The cab of a wooden toy truck is open at its sloping front. This part closes it and should read as a truck's windscreen. Behind it flows the air that a small fan blows out, which must not escape forward onto the table.
- Two cab walls, 2 mm thick, have inner faces 34.5 mm either side of the truck's middle. Their sloping edges are 29.7 mm long.
- Halfway up each slope a tab stands out square to it: 8 mm along the slope, up to 2.15 mm thick, 1.7 mm high, centred 35.5 mm from the middle. It is slit for a 2 mm screw with a 5 mm head.
- The roof begins at the top of the slope and the front panel ends just below its foot.
- Handled by children; 20,000 a year.

A flat 2 mm plywood plate, cut by laser, does the job. It is 29 mm high, so it sits within the 29.7 mm slope without touching roof or front panel.

The screws sit 35.5 mm from the middle and their heads reach 38 mm. A width of 78 mm keeps them on the wood with 1 mm to spare. The two slots are 8.3 × 2.2 mm, to take the thickest tab.

A cut-out window would let the fan's air blow forward. I draw the window with the laser instead, as a line 0.45 mm wide and 0.3 mm deep, which leaves 1.7 mm of wood behind it. It is 54 mm wide with a sagging lower edge and rounded corners. The same machine scores and cuts, so the picture needs no printing or sticker.

CAD program (build123d, mm):

```python
"""Windscreen."""

from build123d import *

T = 2
CORNER_R = 2.5
TAB = 8
SLOT_PLAY, END_PLAY = 0.2, 0.3
KERF = 0.15
SCORE_W, SCORE_DEEP = 3 * KERF, 0.3
WIDTH, INNER = 78, 69
WALL_X = (INNER + T) / 2
WINDSCREEN_H = 29
WINDOW_W, WINDOW_TOP, WINDOW_LOW, WINDOW_SAG, WINDOW_R = 54, 11, -7.5, 2.7, 5


def slots(places, way, length=TAB):
    """Slots for tabs in the open sketch, lying along the way given in degrees."""
    with Locations(*places):
        Rectangle(length + END_PLAY, T + SLOT_PLAY, rotation=way, mode=Mode.SUBTRACT)


def both(x, y):
    return [(-x, y), (x, y)]


def window_line():
    """The scored edge of the window."""
    half = WINDOW_W / 2
    with BuildSketch() as window:
        with BuildLine():
            Polyline((half, WINDOW_LOW), (half, WINDOW_TOP), (-half, WINDOW_TOP), (-half, WINDOW_LOW))
            ThreePointArc((-half, WINDOW_LOW), (0, WINDOW_LOW - WINDOW_SAG), (half, WINDOW_LOW))
        make_face()
        fillet(window.vertices(), WINDOW_R)
    return window.sketch


window = window_line()
outer, inner = offset(window, SCORE_W / 2), offset(window, -SCORE_W / 2)
with BuildPart() as part:
    with BuildSketch():
        RectangleRounded(WIDTH, WINDSCREEN_H, CORNER_R)
        slots(both(WALL_X, 0), 90)
    extrude(amount=T)
    with BuildSketch(Plane.XY.offset(T)):
        add(outer)
        add(inner, mode=Mode.SUBTRACT)
    extrude(amount=-SCORE_DEEP, mode=Mode.SUBTRACT)

result = part.part
```
